- Two of these hold the fixed end of the hydraulic cylinder that lifts a walk-behind transplanter.
- Datum: the cylinder's pivot axis, which runs across the machine.
- Cylinder eye: 23.6 mm wide, centred on the machine. The pivot is a 16 mm shoulder, 40.2 mm long, through the eye and both lugs.
- The frame's top face lies 81 mm below the axis. A 40 mm square cross tube covers 20 mm ahead to 20 mm behind the axis. From there a tube 70 mm wide runs rearward, its top level with the first.
- A deck lies 24 mm above the axis.
- Load: 6.9 kN on the pair, forward and up to 8° downward, at every headland turn.
- Outdoors, in mud.
- 400 a year.

The pivot settles the thickness. A 40.2 mm shoulder, less a 24 mm gap for the eye and 0.2 mm of play, leaves 8 mm for each lug. I laser cut them from S235 plate, which welds straight on to the frame.

Each lug takes 3.43 kN at 81 mm above its foot, or 278 N m. The foot is 80 mm long, so the plate sees 278,000 / (8 x 80² / 6) = 33 MPa there.

The pull is forward and tries to lift the rear of the foot. The foot therefore reaches 65 mm behind the axis and only 15 mm ahead. That also puts 45 mm of it on the rearward tube and 35 mm on the cross tube, so the weld ties both.

The head has a 20 mm radius, which leaves 4 mm under the deck. The hole is 16.3 mm.

The part in OpenSCAD (millimetres):

```openscad
// Ram lug.

$fn = 96;

RAM_FOOT = [20, 391];
CROSS_MEMBER = [20, 290];

eps = 0.1;
thickness = 8;
eye_radius = 20;
bore = 16.3;

foot = CROSS_MEMBER.y + 20 - RAM_FOOT.y;

module plate(t) {
    translate([0, 0, -t / 2])
        linear_extrude(t)
            children();
}

difference() {
    plate(thickness)
        hull() {
            polygon([[-65, foot], [15, foot], [0, 0]]);
            circle(r = eye_radius);
        }
    cylinder(d = bore, h = thickness + 2 * eps, center = true);
}
```
